A side-brush gearbox in a robot vacuum needs a lid that also carries its motor. Use the brush's axis as datum, x toward the motor and heights above the floor. The case's rim is at 28.3 mm; its outline wraps circles of radius 16.2 at x 0, 17.7 at x 16.2 and 13.5 at x 33.7, with a 1.5 mm wall. Screws of 2.9 mm pass through ears at (26, ±19) into the chassis. The motor stands above, its shaft pointing down at x 33.7, with a 6.4 mm boss 1.6 mm high and M2 threads at y ±8.5. An idler gear turns on a 2 mm pin at x 16.2 that ends at 29.2; the gear's top is at 27.5. The output gear's upper face, at 24 on the brush's axis, must not lift, but has a 3 mm hole in its centre. The pin sees up to about 10 N. Hair and dust must stay out; 100,000 are needed yearly.

Motor, idler pin and case all meet here, so one plate sets their distances: 2 mm of injection-moulded ABS, flat on top for the motor.

- **Motor:** a 6.6 mm hole centres its boss, and two 2.3 mm holes take the screws.
- **Idler pin:** a blind 2.1 mm hole supports its upper end, so the pin isn't a cantilever. The hole ends 0.9 mm below the top, which keeps dust out. A small boss round it leaves the gear 0.2 mm of play.
- **Output gear:** a 3 mm post at x −3, beside the gear's hole, ends 0.2 mm above its face and keeps it down.
- **Seam:** a lip 0.6 mm deep and 1 mm wide enters the case with 0.1 mm to spare at the rim. It locates the lid and gives hair a corner to turn.
- **Fixing:** the ears share the case's two long screws, so the lid needs none of its own.

All details draw straight from a mould parted at the seam.

The model, in FreeCAD:

```python
"""Brush lid."""

import math
import FreeCAD as App
import Part
from FreeCAD import Vector

FINE_DRAFT = 0.6
CLEAR = 3.3
PINION = (0.5, 10)
IDLER, IDLER_PINION, BRUSH_GEAR = (0.5, 60), (0.6, 10), (0.6, 44)
IDLER_X = BRUSH_GEAR[0] * (IDLER_PINION[1] + BRUSH_GEAR[1]) / 2
BRUSH_MOTOR_X = IDLER_X + IDLER[0] * (PINION[1] + IDLER[1]) / 2
CASE_Z, CASE_SEAM, CASE_TOP, CASE_EARS = 18, 28.3, 30.3, [(26, 19), (26, -19)]


def polar(radius, angle):
    return radius * math.cos(math.radians(angle)), radius * math.sin(math.radians(angle))


def lean(height, draft=FINE_DRAFT):
    return height * math.tan(math.radians(draft))


def discs(diameter, centres, z0, z1):
    return [Part.makeCylinder(diameter / 2, z1 - z0, Vector(x, y, z0)) for x, y in centres]


def hull(*circles):
    """The taut outline round circles (x, y, radius), given anticlockwise."""
    ways = [math.degrees(math.atan2(b[1] - a[1], b[0] - a[0]) - math.acos((a[2] - b[2]) / math.dist(a[:2], b[:2]))) for a, b in zip(circles, circles[1:] + circles[:1])]
    arcs = []
    for (x, y, radius), come, go in zip(circles, ways[-1:] + ways, ways):
        arcs.append([Vector(x + u, y + v, 0) for u, v in (polar(radius, come + (go - come) % 360 * share) for share in (0, 0.5, 1))])
    edges = []
    for arc, following in zip(arcs, arcs[1:] + arcs[:1]):
        edges.append(Part.Arc(*arc).toShape())
        edges.append(Part.LineSegment(arc[2], following[0]).toShape())
    return Part.Face(Part.Wire(edges))


def slab(face, z0, z1):
    """Extrudes a face from z0 to z1."""
    return face.translated(Vector(0, 0, z0)).extrude(Vector(0, 0, z1 - z0))


def post(diameter, x, y, z0, z1, draft=FINE_DRAFT):
    """A round boss from z0 to z1, narrowing by the mould's draft."""
    height = abs(z1 - z0)
    return Part.makeCone(diameter / 2, diameter / 2 - lean(height, draft), height, Vector(x, y, z0), Vector(0, 0, z1 - z0))


MOTOR_SCREWS = [(0, 8.5), (0, -8.5)]  # 17 apart, as on 370 and 500 size motors


def case_outline(inset=0):
    waist = (IDLER_X, 0, 17.7 - inset)
    return hull((0, 0, 16.2 - inset), waist, (BRUSH_MOTOR_X, 0, 13.5 - inset), waist)


BRUSH_MOTOR_SCREWS = [(BRUSH_MOTOR_X + x, y) for x, y in MOTOR_SCREWS]
BRUSH_GEAR_Z, IDLER_TOP = CASE_Z + 2, CASE_SEAM - 0.8

lid = slab(case_outline(), CASE_SEAM, CASE_TOP)
ears = [slab(hull((x, y, 3.3), (x - 1, y * 0.8, 3)), CASE_SEAM, CASE_TOP) for x, y in CASE_EARS]
lid = lid.multiFuse(ears).removeSplitter()

lap = slab(case_outline(1.6), CASE_SEAM - 0.6, CASE_SEAM).cut(slab(case_outline(2.6), CASE_SEAM - 0.6, CASE_SEAM))
bosses = discs(4.4, [(IDLER_X, 0)], IDLER_TOP + 0.2, CASE_SEAM)
bosses.append(post(3, -3, 0, CASE_SEAM, BRUSH_GEAR_Z + 4.2))  # holds the output gear down
lid = lid.multiFuse([lap] + bosses).removeSplitter()

holes = discs(2.1, [(IDLER_X, 0)], IDLER_TOP, CASE_TOP - 0.9)
holes += discs(6.6, [(BRUSH_MOTOR_X, 0)], CASE_SEAM, CASE_TOP)
holes += discs(2.3, BRUSH_MOTOR_SCREWS, CASE_SEAM, CASE_TOP)
holes += discs(CLEAR, CASE_EARS, CASE_SEAM, CASE_TOP)
lid = lid.cut(holes).removeSplitter()

result = lid
Part.show(result)
```
